An encoder's code disc has to turn with a wheel cover, flat and centred. We need the piece between them, 10,000 a year.

Heights are from the wheel's middle plane.
- Cover: a boss 40 mm across, running from 29.5 to a shoulder at 32.4.
- Code disc: steel, 60 mm outside, 44 mm bore, only 0.3 mm thick. Its lines face the wheel's middle, on a radius of 27.6.
- Read head: stands still with its face at 28.25, and reads at 0.85 to 1.85 mm from the disc.
- Other fixed parts below the boss reach 28.6.

The speed is 300 rpm, so loads are negligible. What counts is run-out: an off-centre disc shows up as a false change of speed once a turn. The surroundings may reach 90 °C.

Accuracy is the whole job, so bore, pilot and disc face are turned in one set-up, from 6061-T6 tube. Aluminium expands with an aluminium cover, and is light on a bonded joint.

The body is 2.5 mm thick and rests on the cover's shoulder. That puts the disc's back at 29.9 and its lines at 29.6, 1.35 mm from the head and in the middle of its range. It is 60 mm across, like the disc, so it backs the thin steel right out past the lines and keeps it flat.

A pilot 0.5 mm high centres the disc. It stands 0.2 mm through it and ends at 29.4, clear of the fixed parts at 28.6.

Both joints are glued, with 0.04 mm of room all round. That is enough for a film, and limits the disc's offset from the boss to 0.08 mm. Small chamfers at bore and pilot lead the parts together.

CAD program (CadQuery, mm):

```python
"""Disc hub."""

import cadquery as cq

GLUE_LINE = 0.04
HUB_SEAT_D, HUB_SEAT_Z = 40, 32.4  # for the disc hub
DISC_D = 60
DISC_BORE = 44
DISC_HUB_T, DISC_PILOT_H, DISC_LEAD_IN = 2.5, 0.5, 0.2
DISC_Z = HUB_SEAT_Z - DISC_HUB_T


def disc_hub_section():
    bore, pilot, top = HUB_SEAT_D / 2 + GLUE_LINE, DISC_BORE / 2 - GLUE_LINE, DISC_Z - DISC_PILOT_H
    return [(bore, top), (pilot - DISC_LEAD_IN, top), (pilot, top + DISC_LEAD_IN), (pilot, DISC_Z), (DISC_D / 2, DISC_Z), (DISC_D / 2, HUB_SEAT_Z),
            (bore + 0.3, HUB_SEAT_Z), (bore, HUB_SEAT_Z - 0.3)]


hub = cq.Workplane("XZ").polyline(disc_hub_section()).close().revolve(360, (0, 0), (0, 1))

result = hub
```
